Each of a sewer crawler's six wheels needs a body that holds its tyre and takes up to 4.6 N m from the axle, which makes 180 a year, working in gritty sewage and taken off by hand for new tyres. From the face that seats against the axle's shield, outward positive, the 9.96 mm axle reaches 12.8 mm with a 3 mm key standing 1.2 mm proud over 12 mm; a fixed bearing boss of 30 mm diameter ends at -1, and the housing's flat wall is at -24.5. The tyre, 80 mm across with 50 mm bead bores and 2.6 mm side walls, spans -21.5 to 5.5 over a foam ring of 54 mm bore and 20 mm width, and a 62 mm cap closes on its outer face, centred by an 18 mm recess up to 13 mm and turned into line by a 3 mm pin at 14 mm radius, with six 7 mm drains on a 38.6 mm circle, the nearest two 30° to either side of the pin.

The bearing boss needs room inside the wheel, so the hub is a cup: a 54 mm drum with a 46 mm bore, open to the housing, and a 5.5 mm web at the outside. It is nearly all round, so it is turned from aluminium 6061-T6, then drilled, broached and anodised.

The tyre's beads stretch over 52 mm seats. A 70 mm rim backs the inner bead and stays 0.7 mm off the housing. The outer bead lies against a 60 mm flange, 2 mm below the cap's face. The 2.6 mm wall is squeezed to 2 mm there, so the cap clamps it. The foam ring sits on the drum between the two.

The bore is 10 mm and 13 mm long, with a keyway. The key presses with 4.6 N m / 5 mm = 920 N on 9 × 1.2 mm, or 85 MPa, which the aluminium stands.

Six 7 mm holes through the web lie right at the drum's wall, so water and grit don't collect in the cup.

The part in CadQuery (millimetres):

```python
"""Hub. It turns about z; its seat on the axle's shield is at z = -24.5, and outward is -z."""

import math
import cadquery as cq

EDGE, LEAD_IN = 0.5, 0.3  # broken edges, and the mouths of small fitted holes
DOWEL_GRIP = 0.02
BEARING = (10, 22, 6)
AXLE_KEY = (3, 3, 12)
KEY_TOP = 1.4
TYRE_FACES = (-30, -3)
TYRE_WALL = 2.6
BEAD_R = 26
BEAD_SEAT = 2
BEAD_FLANGE = (30, 2)
RIM_D, RIM_T, DRUM_D, DRUM_BORE, HUB_SEAT, HUB_END, HUB_BOSS = 70, 2.3, 54, 46, -24.5, -37.5, 18
DRAINS, DRAIN_D, DRAIN_PCD = 6, 7, 38.6  # through hub and cap, at the drum's wall
CAP_PIN = (3, 8)
CAP_PIN_PCD = 28

AXLE_D = BEARING[0]

(outer, inner), (flange, thick), boss, drum = TYRE_FACES, BEAD_FLANGE, HUB_BOSS / 2 - 0.05, DRUM_D / 2
clamp, seat = outer + BEAD_SEAT, inner - TYRE_WALL
rim = inner + RIM_T

# Half section from (radius, z)
hub = (
    cq.Workplane("XZ")
    .polyline([
        (AXLE_D / 2, HUB_END),
        (boss - EDGE, HUB_END), (boss, HUB_END + EDGE),
        (boss, outer),
        (BEAD_R, outer),
        (BEAD_R, clamp),
        (flange - EDGE, clamp), (flange, clamp + EDGE),
        (flange, clamp + thick),
        (drum, clamp + thick),
        (drum, seat),
        (BEAD_R, seat),
        (BEAD_R, inner),
        (RIM_D / 2, inner),
        (RIM_D / 2, rim - EDGE), (RIM_D / 2 - EDGE, rim),
        (DRUM_BORE / 2 + EDGE, rim), (DRUM_BORE / 2, rim - EDGE),
        (DRUM_BORE / 2, HUB_SEAT),
        (AXLE_D / 2 + 0.3, HUB_SEAT), (AXLE_D / 2, HUB_SEAT - 0.3),
    ])
    .close()
    .revolve(360, (0, 0, 0), (0, 1, 0))
)

# Keyway through the hub, on its +x side
keyway = cq.Workplane("XY").box(AXLE_D / 2 + KEY_TOP, AXLE_KEY[0], -4 * HUB_END, centered=(False, True, True))
hub = hub.cut(keyway)

drains = (
    cq.Workplane("XY", origin=(0, 0, outer))
    .polarArray(DRAIN_PCD / 2, 0, 360, DRAINS)
    .circle(DRAIN_D / 2)
    .extrude(HUB_SEAT - outer)
)
hub = hub.cut(drains)

# Cap pin's hole, midway between two drains, with its mouth on the outer face
pin_angle = math.radians(180 / DRAINS)
pin_mouth = cq.Plane(
    origin=(CAP_PIN_PCD / 2 * math.cos(pin_angle), CAP_PIN_PCD / 2 * math.sin(pin_angle), outer),
    xDir=(1, 0, 0),
    normal=(0, 0, -1),
)
pin_d = CAP_PIN[0] - DOWEL_GRIP
hub = (
    hub.copyWorkplane(cq.Workplane(pin_mouth))
    .pushPoints([(0, 0)])
    .cskHole(pin_d, pin_d + 2 * LEAD_IN, 90, depth=HUB_SEAT - outer)
)

result = hub
```
